- Front end of a 5.5 kW servo motor in a robot: closes the housing, holds the front bearing and carries the motor on its gearbox.
- Datum: the mounting face, z into the motor.
- Gearbox: pilot bore 114.3 mm, 5 deep; four M12 threads on a 200 circle, at 45°. The motor's frame is 180 mm square.
- Housing: starts at z = 20 with a 140 mm bore; four M6 tie rods on a 160 circle, at 22° from the frame's axis.
- Bearing 40 x 90 x 23, from z = 13 to 36, with up to 2.8 kN radial.
- Lip seal 40 x 62 x 8, from z = -2 to 6; gear grease presses on it from outside.
- The winding begins at z = 42.
- Needed: 240 a year.

Everything here must share one axis: pilot, seal, bearing and housing. So the shield is turned, from sawn square bar that already has the frame's 180 mm. Aluminium 6061-T6 keeps it light and carries the motor's heat into the gearbox.

A 114.2 mm spigot, 3 high, finds the gearbox. On the other side a 5 mm spigot of 139.96 centres the housing. The bearing seat sticks out as a ring 106 mm across, 8 mm of wall, and ends at z = 36, clear of the winding.

The seal goes in from the gear side against a shoulder with a 56 mm hole, so grease pressure seats it. Behind that shoulder the bore opens to 66 mm, which keeps the floor of the bearing seat off the inner ring.

The flange is 20 mm thick. Its M6 threads are blind, 13 deep, so that no grease leaks along them.

CAD program (CadQuery, mm):

```python
"""Large front shield."""

import math
import cadquery as cq

fit = 0.04
side, pilot, circle, stator = 180, 114.3, 200, 140
flange = 20
front_bore, front_outside, front_width = 40, 90, 23
clearance = 13.5
tie, pitch = 6, 1
tie_angle = 22
seal_z = -2  # the shaft seal opens toward the gears, and their grease presses it against a shoulder
edge = 0.6

top = flange + 16
front = top - front_width
seal = front_bore + 22
back = seal_z + 8


def drill_point(d):
    return d / 2 / math.tan(math.radians(59))


shield = (
    cq.Workplane("XY")
    .rect(side, side)
    .extrude(flange)
    .edges("|Z")
    .fillet(14)
    .faces("<Z")
    .workplane()
    .circle((pilot - 0.1) / 2)
    .extrude(3)
    .faces("<Z")
    .edges()
    .chamfer(edge)
    .faces(">Z")
    .workplane()
    .circle((stator - fit) / 2)
    .extrude(5)
    .faces(">Z")
    .edges()
    .chamfer(edge)
    .faces(">Z")
    .workplane()
    .circle((front_outside + 16) / 2)
    .extrude(top - flange - 5)
    .faces(">Z")
    .edges()
    .chamfer(edge)
)

# seal seat, shoulder, relief and bearing seat
r_seal, r_front = seal / 2, front_outside / 2
r_shoulder, r_relief = r_seal - 3, r_seal + 2
bore = (
    cq.Workplane("XZ")
    .polyline(
        [
            (0, -3),
            (r_seal + edge, -3),
            (r_seal, -3 + edge),
            (r_seal, back),
            (r_shoulder + edge, back),
            (r_shoulder, back + edge),
            (r_shoulder, back + 4 - edge),
            (r_shoulder + edge, back + 4),
            (r_relief, back + 4),
            (r_relief, front - edge),
            (r_relief + edge, front),
            (r_front, front),
            (r_front, top - edge),
            (r_front + edge, top),
            (0, top),
        ]
    )
    .close()
    .revolve(360, (0, 0, 0), (0, 1, 0))
)

bolt_holes = (
    cq.Workplane("XY")
    .polarArray(circle / 2, 45, 360, 4)
    .circle(clearance / 2)
    .extrude(flange)
)

# blind threads for the tie rods
depth = flange * 2 // 3
core = tie - pitch
deep = depth + 2 * pitch
tie_hole = (
    cq.Workplane("XZ")
    .polyline(
        [
            (0, 0),
            (tie / 2, 0),
            (tie / 2, -depth),
            (core / 2, -depth),
            (core / 2, -deep),
            (0, -deep - drill_point(core)),
        ]
    )
    .close()
    .revolve(360, (0, 0, 0), (0, 1, 0))
    .val()
)
tie_holes = (
    cq.Workplane("XY", origin=(0, 0, flange))
    .polarArray((stator + side) / 4, tie_angle, 360, 4)
    .eachpoint(lambda loc: tie_hole.moved(loc), useLocalCoordinates=True)
)

result = shield.cut(bore).cut(bolt_holes).cut(tie_holes)
```
